Seven leads run from the heated head of a hot plate down into its housing: two for the heater, two for the thermal cut-out, two earth wires and a thermocouple cable of 2.4 mm. They cross an open air gap of 35 mm. This part encloses them there and keeps them off the sheet edges.

Heights count from the housing's top face. The head's floor is 1 mm sheet with its underside at 35 mm. It holds a grommet of 15 mm bore, whose lips span 33 to 38 mm. The housing's grommet has a 19 mm bore and spans -3.5 to 2 mm. A heat shield at 17 mm has a 20 mm hole. All share one vertical axis.

The part goes on with the head, which is lowered onto the housing, and must enter the lower grommet freely. The heater's backing plate lies 67 mm above the datum and may reach 320 °C. Please plan for 300 a year.

A piece of silicone tube does this job, cut square to 45 mm. Silicone stays flexible in heat that would harden PVC. The temperature at its upper end is still to be tested.

The outside is 16 mm. The upper grommet's 15 mm bore therefore grips it, and it stays on the head without a clamp. In the lower grommet it has 1.5 mm of room all round, so it finds its way in as the head comes down. It clears the shield's hole by 2 mm.

The length is the 35 mm gap plus 5 mm at each end. That carries it through both grommets: it ends 2 mm above the upper one's lip and 1.5 mm below the lower one's. The leads touch only silicone on their way past the sheet edges.

With a 2 mm wall the tube keeps its shape in the grip, and a 12 mm bore remains for the leads.

The model, in FreeCAD:

```python
"""Lead sleeve. z = 0 is its lower end, 5 mm below the housing's top face."""

import FreeCAD as App
import Part
from FreeCAD import Vector

THIN = 1
BASE_H = 105
FOOT_H = 20
POST_H = 17
SLEEVE_D, SLEEVE_WALL, SLEEVE_OVER = 16, 2, 5
BASE_Z = FOOT_H + BASE_H
SHIELD_Z = BASE_Z + POST_H
TRAY_Z = SHIELD_Z + THIN + POST_H
bore = SLEEVE_D - 2 * SLEEVE_WALL
d = SLEEVE_D
length = TRAY_Z - BASE_Z + 2 * SLEEVE_OVER

ring = Part.makeCylinder(d / 2, length)
ring = ring.cut(Part.makeCylinder(bore / 2, length + 2, Vector(0, 0, -1)))

result = ring
Part.show(result)
```
